Our battery module is a steel tray, open on top. This part closes it, completes its radio screen and presses the cell block down.

Origin: the middle of the tray's lower front edge; x across, y rearward, z up.

- Side walls: inner faces at x ±39, tops at z 24 behind y 51. M3 screws enter at y 37.5, 192 and 373.5, z 18, through dimples that reach in to x ±38.
- Behind the rear pair stand threaded cheeks, outer faces at x ±36.8.
- A front collar reaches back to y 16.5, underside at z 29.
- Earthing strips 0.15 mm thick line the walls from y 17 to 24, up to z 26.
- Foam pads at y 255 need a ceiling at z 29.

Limits: z 30, y 386 and, beside the cells, inward x ±34.2. A blocked plug puts up to 480 N through the rear screws. 20,000 a year.

A long, thin lid that must also screen is a job for sheet metal: galvanised steel, 1 mm throughout, stamped in a progressive die.

The front edge steps down 1.2 mm into a lip. It tucks 4.5 mm under the collar with 0.2 mm to spare, so the front edge needs no screws. Slits 1.5 mm wide keep the lip's bends apart from the side bends.

The flanges hang inside the walls with 0.2 mm play. At that width they would hit the dimples by 0.8 mm, so below z 23.5 they step in and pass them with 0.1 mm. Ahead of y 26 they stop at z 26.5, because the earthing strips would leave them only 0.05 mm.

A 1 mm sheet holds just two turns of M3 thread, so four 4.2 mm holes take clinch nuts. The rear two holes are 3.6 mm clearance. Their screws run on into the cheeks, and the plug's 480 / 2 = 240 N a side needs no thread in the cover.

The part in CadQuery (millimetres):

```python
"""Cover."""

from math import copysign, radians, tan
import cadquery as cq

WIDTH, HEIGHT, LENGTH = 80, 30, 385
HALF = WIDTH / 2
SHEET, BEND_R = 1, 1
BEND_ZONE = SHEET + BEND_R
COVER_PLAY = 0.2
SCREWED_PLAY = 0.1
COVER_Y = 17
SCREW_Y = (37.5, 192, 373.5)
SCREW_Z = 18
DIMPLE_HOLE = 3.6
CLINCH_D = 4.2
LIP_HALF, LIP_Y, LIP_STEP_Y, LIP_RELIEF_Y = 35.3, 12, 19, 20.5
JOGGLE = SHEET / tan(radians(30))
FLANGE_STEP_Z, FLANGE_Z = 23.5, 13  # the cover's flanges step in behind the dimples
FLANGE_NOTCH = (26, 26.5)  # and clear the finger strips
TOP_MID = HEIGHT - SHEET / 2
WALL_MID = HALF - SHEET / 2
FLANGE_MID, JOGGLE_MID = WALL_MID - SHEET - COVER_PLAY, WALL_MID - 2 * SHEET - SCREWED_PLAY
LIP_MID = TOP_MID - SHEET - COVER_PLAY
COVER_SIDE = [(FLANGE_MID, TOP_MID), (FLANGE_MID, FLANGE_STEP_Z), (JOGGLE_MID, FLANGE_STEP_Z - JOGGLE), (JOGGLE_MID, FLANGE_Z)]
COVER_LIP = [(LIP_RELIEF_Y, TOP_MID), (LIP_STEP_Y, TOP_MID), (LIP_STEP_Y - JOGGLE, LIP_MID), (LIP_Y, LIP_MID)]
COVER_FLAT = FLANGE_MID + SHEET / 2 - BEND_ZONE


def mirrored(half):
    """The right half of a row of corners with its left half before it."""
    return [(-x, *rest) for x, *rest in reversed(half)] + list(half)


def bent(workplane, line, thickness=SHEET, radius=BEND_R):
    """The section of a sheet that is bent along its middle line."""
    side = thickness / 2
    middle = [cq.Vector(*point) for point in line]
    runs = [(b - a).normalized() for a, b in zip(middle, middle[1:])]
    normals = [cq.Vector(-run.y, run.x) for run in runs]

    # Each bend: its centre, its radius (positive to the left) and its normals
    bends = []
    for corner, n0, n1 in zip(middle[1:], normals, normals[1:]):
        r = copysign(radius + side, n0.cross(n1).z)
        n = (n0 + n1).normalized()
        bends.append((corner + n * (r / n.dot(n0)), r, (n0, n, n1)))

    # Along the left face, then back along the right one
    start = middle[0] + normals[0] * side
    section = workplane.moveTo(start.x, start.y)
    for centre, r, directions in bends:
        a, b, c = [centre + n * (side - r) for n in directions]
        section = section.lineTo(a.x, a.y).threePointArc(b, c)
    for end in (middle[-1] + normals[-1] * side, middle[-1] - normals[-1] * side):
        section = section.lineTo(end.x, end.y)
    for centre, r, directions in reversed(bends):
        a, b, c = [centre - n * (side + r) for n in reversed(directions)]
        section = section.lineTo(a.x, a.y).threePointArc(b, c)
    end = middle[0] - normals[0] * side
    return section.lineTo(end.x, end.y).close()


cover = bent(cq.Workplane("XZ", origin=(0, LENGTH, 0)), mirrored(COVER_SIDE)).extrude(LENGTH - COVER_Y)
notch_y, notch_z = FLANGE_NOTCH
cover = cover.cut(
    cq.Workplane("XY")
    .box(WIDTH, HEIGHT, HEIGHT, centered=(True, False, False))
    .translate((0, notch_y - HEIGHT, notch_z - HEIGHT))
)

# The lip steps down under the collar
cover = cover.cut(
    cq.Workplane("XY")
    .box(2 * COVER_FLAT, 2 * LIP_RELIEF_Y, HEIGHT, centered=(True, True, False))
    .edges("|Z")
    .fillet(0.5)
)
cover = cover.union(bent(cq.Workplane("YZ"), COVER_LIP).extrude(LIP_HALF, both=True))

# Holes for the clinch nuts; the rear screws pass through to the tray's cheeks
for d, places in ((CLINCH_D, SCREW_Y[:-1]), (DIMPLE_HOLE, SCREW_Y[-1:])):
    cover = cover.cut(
        cq.Workplane("YZ")
        .pushPoints([(y, SCREW_Z) for y in places])
        .circle(d / 2)
        .extrude(HALF, both=True)
    )

result = cover
```
